Inside an underwater gripper's dry, greased body, a nut turns the rotation of an M6 × 1 stainless lead screw into the 13.5 mm stroke of a rod, at up to 950 N and 500 rpm; we build 1,000 grippers a year. Distances run back from the nut's front face: the rod's M8 stud enters 7.4 mm, and the screw's tip stands at 9.8 mm with the jaws shut and 23.3 mm with them open. Two fixed 4 mm pins, 8.5 mm off the axis, must keep the nut from turning; they rise from a wall 35.9 mm back with the jaws shut, and their tips are 23.4 mm back with the jaws open. Two M3 cap screws, also 8.5 mm off the axis and a quarter turn from the pins, have their 3 mm high heads on that wall. The tube round it is bored 27 mm.

A stainless screw under load wants a different metal against it, so the nut is turned from phosphor bronze.

The open position fixes its length. The screw's tip is then 23.3 mm behind the front face, with a 0.8 mm chamfer. By making the nut 31 mm long I keep 6.9 mm of full thread there: 950 / (π × 5.35 × 0.54 × 6.9) = 15 MPa on the flanks. With the jaws shut all 12 mm of M6 thread bear, and 4.9 mm remain to the wall behind, or 1.9 mm to the screw heads on it, which is still clear.

The pins only reach to 23.4 mm in the open position, so the flange that rides on them sits at the rear end, from 26 to 31 mm. It is 25 mm across, 1 mm clear of the tube, and its two 4.3 mm holes slide freely.

In front, an M8 thread 11 mm deep takes the rod. Between the two threads the bore is opened to 6.8 mm, so the screw's tip runs free. The body ahead of the flange is only 12 mm across.

The model, in build123d:

```python
"""Drive nut."""

from math import cos, radians, sin
from build123d import *

NUT_LENGTH, NUT_THREAD, NUT_FLANGE = 31, 12, 5
DOWEL_D = 4
DOWEL_R = 8.5


def polar(radius, angle):
    return radius * cos(radians(angle)), radius * sin(radians(angle))


def circle_of(radius, count, start=0):
    return [polar(radius, start + 360 * k / count) for k in range(count)]


def outline(points, plane=Plane.XY):
    """A face bounded by lines and arcs, with its corners rounded."""
    ring = [*points, points[0]]
    with BuildSketch(plane) as sketch:
        with BuildLine():
            for k, (a, b) in enumerate(zip(ring, ring[1:])):
                if len(b) == 2:
                    ThreePointArc(a[:2], b, ring[k + 2][:2])
                elif len(a) == 3:
                    Line(a[:2], b[:2])
        make_face()
        for x, y, radius in (p for p in points if len(p) == 3 and p[2]):
            fillet(sketch.vertices().sort_by_distance((x, y, 0))[0], radius)
    return sketch.sketch


def sharp(points):
    return [(x, y, 0) for x, y in points]


def half_section(profile):
    return outline(sharp(profile), Plane.XZ)


def discs(spots, d, plane=Plane.XY):
    with BuildSketch(plane) as sketch:
        with Locations(*spots):
            Circle(d / 2)
    return sketch.sketch


def at_z(z):
    return Plane.XY.offset(z)


DOWELS = circle_of(DOWEL_R, 2, 90)

with BuildPart() as nut:
    bore = [(3, -NUT_LENGTH), (3, NUT_THREAD - NUT_LENGTH), (3.4, NUT_THREAD - NUT_LENGTH), (3.4, -11), (4, -11), (4, 0)]
    flange = [(r, z - NUT_LENGTH) for r, z in ((6, NUT_FLANGE), (12, NUT_FLANGE), (12.5, NUT_FLANGE - 0.5), (12.5, 0.5), (12, 0))]
    revolve(half_section([*bore, (5.7, 0), (6, -0.3), *flange]), Axis.Z)
    extrude(discs(DOWELS, DOWEL_D + 0.3, at_z(-NUT_LENGTH)), NUT_FLANGE, mode=Mode.SUBTRACT)

result = nut.part
```
